This panel dresses the tail of a handheld tool on its control side. It must fit without screws and stay on. x runs aft from the nose, y from the centre line, z up from the body's seam.

The body below has half width/half depth 23/22 at x 125, 21.5/20 at 136, 20/18.5 at 141 and 10/9.5 at 146.5. A trim piece borders the panel in front. Its edge is a rounded arrow with its tip near x 121 and shoulders near x 128.5, y ±18, then runs back to x 141.5, y ±19. A cord boot 13 mm across leaves the tail on the centre line.

The body offers two 2.3 mm holes at x 139, y ±6. It also has three openings, 3.6 wide and 2.1 long, running aft from catches: x 129.4, y ±7, underside z 13.5; and x 137.9, y 0, underside z 12.5.

Expect handling and ethanol wiping. Yearly number: 5,000.

The panel is a curved ABS moulding that lies 0.05 mm off the body. It is 1.35 mm thick at the border and 2.05 mm in the raised middle field. It keeps a 0.2 mm seam to the trim, and its lower edge at z 8.5 clears the cord boot.

Two 2.2 mm pegs locate it, so the hooks only have to hold it down. Each of the three hooks is a leg 1.1 mm thick with a 0.8 mm barb, which reaches about 0.7 mm under its catch. Snapping in strains a 7 mm leg by about 1.5 × 1.1 × 0.68/7² = 2.3%. ABS takes that for occasional fitting. Behind each leg the opening leaves 0.9 mm for it to bend.

The barbs lie across the draw and need side cores. A furrow and rim round the field, a shallow V groove and two small ears are styling.

The part in build123d (millimetres):

```python
"""Rear panel."""

import math
from functools import cache
from build123d import *

BODY = [(-4, 12.5, 12.5), (0.5, 14.5, 14.5), (9.5, 18, 17.5), (20, 21.5, 20.5), (31, 23.5, 22), (44, 24.5, 23),
        (62, 25.5, 23.5), (86, 26.5, 24), (98, 26.5, 24), (117, 24.5, 23), (125, 23, 22), (136, 21.5, 20),
        (141, 20, 18.5), (144.3, 16, 15), (146.5, 10, 9.5)]  # x, half width, half depth
DRAFT = 0.6
GAP = 0.05
TALL = 30
JOINT = [(120.3, 0), (128.5, 18), (141.5, 19), (141.5, 27)]
PANEL = [*JOINT, (155, 27)]
PANEL_R = (9, 4)
PANEL_FIELD, FIELD_R, FURROW_W, RIM_W = [(123.7, 0), (130.7, 15), (155, 15)], (6, 2.5), 1.1, 1.3
CHEVRON = [(129.8, 0, 0.9), (131.6, 3.8, 0.8), (133.3, 7.5, 0.65), (135, 11, 0.5), (138, 11.8, 0.15)]  # x, y, depth of the V groove
EAR_X, EAR_Y, EAR_D, EAR_H = 143.2, 17.5, 4.2, 4.2
TRIM_T, PANEL_T, TRIM_Z, PEG_D, PEG_Z = 1.4, 2.1, 8.5, 2.2, 17
PANEL_PEGS = [(139, 6), (139, -6)]
PANEL_HOOKS = [(129.5, 7, 13.5), (129.5, -7, 13.5), (138, 0, 12.5)]
HOOK_W = 3
HOOK_T = 1.1
HOOK_BARB = 0.8


def stations(inset):
    """Evenly spaced rows of the body, set in from its outside."""
    line = Edge.make_spline([Vector(row) for row in BODY])
    for k in range(33):
        (x, w, h), (along, out, _) = line @ (k / 32), line % (k / 32)
        slope = math.atan2(out, along)
        yield x + inset * math.sin(slope), w - inset * math.cos(slope), h - inset * math.cos(slope)


@cache
def skin(inset):
    """Half of the flowing body, set in from its outside."""
    sections = []
    for x, w, h in stations(inset):
        full = 0.25 + 0.25 * (1 - math.cos(math.pi * min(max(x, 0) / 40, 1)))  # round at the nose, fuller behind
        poles = [(w, 0), (w - 0.02 * h, 0.8 * h), (full * w, 1.2 * h)]
        arc = Edge.make_bezier(*[(x - 0.015 * z, y, z) for y, z in poles + [(-y, z) for y, z in poles[::-1]]])
        sections.append(Wire([arc, Edge.make_line(arc @ 1, arc @ 0)]))
    return Solid.make_loft(sections)


def plan(half, corners=(), grow=0):
    """An outline that is symmetric about the centre line, with its first corners rounded, and grown all round."""
    with BuildSketch() as outline:
        Polygon(*(half + [(x, -y) for x, y in half[::-1] if y])[::-1], align=None)
        for corner, radius in zip(half, corners):
            fillet(outline.vertices().filter_by(lambda v: math.dist((v.X, abs(v.Y)), corner) < 0.01), radius)
        if grow:
            offset(amount=grow)
    return outline.face()


def prism(outline, z=0, top=TALL, taper=0):
    face = outline.face().moved(Pos(0, 0, z))
    return Solid.extrude_taper(face, (0, 0, top - z), taper) if taper else Solid.extrude(face, (0, 0, top - z))


def block(x, y, length, width, z=0, top=TALL, taper=0):
    return prism(Face.make_rect(length, width).moved(Pos(x, y)), z, top, taper)


def post(x, y, d, z=0, top=TALL, taper=0):
    """A round boss, peg or hole that is d across at z."""
    plane, lean = Plane.XY.shift_origin((x, y, 0)).offset(z), (top - z) * math.tan(math.radians(taper))
    return Solid.make_cone(d / 2, d / 2 - lean, top - z, plane) if taper else Solid.make_cylinder(d / 2, top - z, plane)


def across(points, width=2 * TALL, y=0):
    """A side view (x, z), drawn across the body."""
    return Solid.extrude(Face(Wire.make_polygon([(x, y - width / 2, z) for x, z in points])), (0, width, 0))


def hook(x, y, z):
    """A snap leg that hangs through the housing's wall; its barb points forward, under a catch."""
    side = [(0, 0), (-HOOK_BARB, 0), (-HOOK_BARB, -0.4), (0.1, -1.8), (HOOK_T - 0.15, -1.8), (HOOK_T + 0.1, 12), (0, 12)]
    return across([(x + dx, z + dz) for dx, dz in side], HOOK_W + 1, y) & block(x, y, 6, HOOK_W - 0.2, z - 2, taper=-DRAFT)


def chevron():
    """A fine V groove in the panel's crown, which tapers out toward both ends."""
    sections = []
    for x, y, deep in CHEVRON[:0:-1] + [(x, -y, deep) for x, y, deep in CHEVRON]:
        root = skin(-PANEL_T).find_intersection_points(Axis((x, y, TALL), (0, 0, -1)))[0][0] - (0, 0, deep)
        flank = Vector(1.6, 0).rotate(Axis.Z, -5 * y)
        sections.append(Wire.make_polygon([root, root + flank + (0, 0, 2.4), root - flank + (0, 0, 2.4)]))
    return Solid.make_loft(sections, ruled=True)


with BuildPart() as ear:
    add(post(EAR_X, EAR_Y, EAR_D, TRIM_Z, TRIM_Z + EAR_H, 12))
    fillet(ear.edges().sort_by(Axis.Z)[-1], 1.2)
with BuildPart() as panel:
    add(skin(-TRIM_T) & prism(plan(PANEL, PANEL_R), TRIM_Z))
    add(skin(-PANEL_T) & prism(plan(PANEL_FIELD, FIELD_R), TRIM_Z))
    add(skin(0.2 - PANEL_T) & prism(plan(PANEL_FIELD, FIELD_R, FURROW_W + RIM_W) - plan(PANEL_FIELD, FIELD_R, FURROW_W), TRIM_Z))
    add([ear.part, ear.part.mirror(Plane.XZ)])  # the rim round the field ends in them
    add([chevron(), skin(-GAP)], mode=Mode.SUBTRACT)
    add([post(x, y, PEG_D, PEG_Z) & skin(-TRIM_T / 2) for x, y in PANEL_PEGS])
    add([hook(*place) & skin(-TRIM_T / 2) for place in PANEL_HOOKS])

result = panel.part
```
